A 36 kg battery lies on the removable 4 mm steel floor lid of a tracked robot, held down by two straps. This part supports and anchors one strap foot.

- The strap foot is 3 mm thick, with its underside 15 mm above the lid and a 6.6 hole for an M6 screw put in from above.
- Measured from the robot's centre line, the hole is at 218 mm. The battery's side is at 200 and the edge of the hull opening is at 232. The part must pass that opening with the lid.
- Bumps of 5 g lift the battery, which puts about 440 N on each foot.
- The lid keeps water out, so it may not be pierced.
- Four per robot, 400 a year.

The strap foot fixes the height at 15 mm, and the lid must stay whole, so the anchor stands on the lid and is welded round its base. Mild steel welds readily to it. A slice of 20 mm round bar needs only sawing, drilling and tapping.

At 218 mm from the centre line, the 20 diameter reaches from 208 to 228. That leaves 8 mm to the battery and 4 to the opening's edge.

The M6 thread runs right through, which is simpler to tap than a blind hole, and the lid closes its lower end. A 16 mm screw through the 3 mm strap enters 13 mm and stops 2 short of the lid. The strap pulls up close beside the battery, 16 mm inboard of the screw, and pries its foot about the boss's outer edge, 10 mm outboard. The 440 N lift thus puts up to 440 x 26 / 10 = 1140 N on the screw, or 1140 / 20 = 57 MPa, so its tightening still loads it more than the battery does.

CAD program (CadQuery, mm):

```python
"""Floor boss."""

import cadquery as cq

BOSS_D = 20
BOSS_H = 15

boss = (
    cq.Workplane("XY")
    .circle(BOSS_D / 2)
    .extrude(BOSS_H)
    .faces(">Z")
    .workplane()
    .hole(6)
)

result = boss
```
